We need the floor plate of a small quadcopter, 2,000 a year, which carries the electronics and is the upper jaw of the clamp on four arms. From the aircraft's centre, with the nose toward −y, the arms leave at 45 degrees, each held by M3 screws at radii of 21.6 and 30 mm, tightened to 1 N m from below; each motor lifts 18 N at 170 mm. M3 pillars stand at (±10.2, −28), (±10.2, 48) and (±11.2, 102). A 29 mm square transmitter sits at y = 69 on M2 screws in a 20 mm square, a 10 × 20 mm capacitor is taped down from y = 33, and an 18 × 11 mm receiver at y = 91.5. A power board with bare solder joints hangs over the middle, its underside 3.5 mm up, and the boards and transmitter need air. Behind y = 107.5 a tail fitting drops below floor level. Mass matters.

Bare joints above and a tight mass budget point to an insulating laminate. In 3 mm phenolic the plate weighs about 21 g; aluminium would be about 40 g. It's milled from sheet, outline and holes in one plane.

The outline widens to 53 mm at the arms, so there is laminate round the outer screws, and narrows to 38 mm between them. It ends at y = 107, ahead of the tail fitting.

The eight arm screws get 4.2 mm holes for knurled broaching nuts, so nobody has to hold a nut under the boards. A screw at 1 N m pulls about 1,670 N, which presses hard on the laminate under the nut's flange. Creep there is the weak point, and the torque should be checked after the first flights. Pillars have 3.2 mm holes and the transmitter 2.2 mm ones.

A 10 mm hole under the boards, another at their rear edge and a 28 × 10 mm slot under the transmitter let air through.

The part in CadQuery (millimetres):

```python
"""Deck."""

import math
import cadquery as cq

SIDES = (1, -1)
ARM_ANGLES = (135, -135, 45, -45)  # rear right, front right, rear left, front left
DECK_T = 3
M3_HOLE, M2_HOLE = 3.2, 2.2
CORNER_R = 1.5
STANDOFF_X, TAIL_X, TAIL_Y = 10.2, 11.2, 102
DECK_STANDOFFS = [(s * x, y) for x, y in ((STANDOFF_X, -28), (STANDOFF_X, 48), (TAIL_X, TAIL_Y)) for s in SIDES]
STACK_PITCH = 30.5  # the standard 30.5 x 30.5 flight stack
STACK_R = STACK_PITCH / math.sqrt(2)
ARM_SCREW_R = 30
PRESS_NUT_HOLE = 4.2
DECK_OUTLINE = [(17, -36), (20, -33), (20, -28), (26.5, -24), (26.5, -18.5), (19, -10), (19, 10), (26.5, 18.5), (26.5, 24),
                (19, 29), (19, 61), (13.5, 66), (13.5, 78), (19, 82), (19, 90), (15.5, 95), (15.5, 107)]
VENT_D, VENT_L, VENT_Y = 10, 28, 27  # cooling holes under the boards and at their rear edge, and slot under the transmitter
VTX_Y = 69
VTX_PITCH = 20


def polar(r, degrees):
    return r * math.cos(math.radians(degrees)), r * math.sin(math.radians(degrees))


def mirrored(half):
    return half + [(-x, y) for x, y in reversed(half)]


def on_arms(r):
    return [polar(r, a) for a in ARM_ANGLES]


VTX_HOLES = [(a * VTX_PITCH / 2, b * VTX_PITCH / 2) for a in SIDES for b in SIDES]

deck = (
    cq.Workplane("XY")
    .polyline(mirrored(DECK_OUTLINE)).close()
    .extrude(DECK_T)
    .edges("|Z").fillet(CORNER_R)
    .pushPoints(DECK_STANDOFFS).circle(M3_HOLE / 2).cutBlind(DECK_T)
    .pushPoints(on_arms(STACK_R) + on_arms(ARM_SCREW_R)).circle(PRESS_NUT_HOLE / 2).cutBlind(DECK_T)
    .pushPoints([(x, VTX_Y + y) for x, y in VTX_HOLES]).circle(M2_HOLE / 2).cutBlind(DECK_T)
    .pushPoints([(0, 0), (0, VENT_Y)]).circle(VENT_D / 2).cutBlind(DECK_T)
    .pushPoints([(0, VTX_Y)]).slot2D(VENT_L, VENT_D, 90).cutBlind(DECK_T)
)

result = deck
```
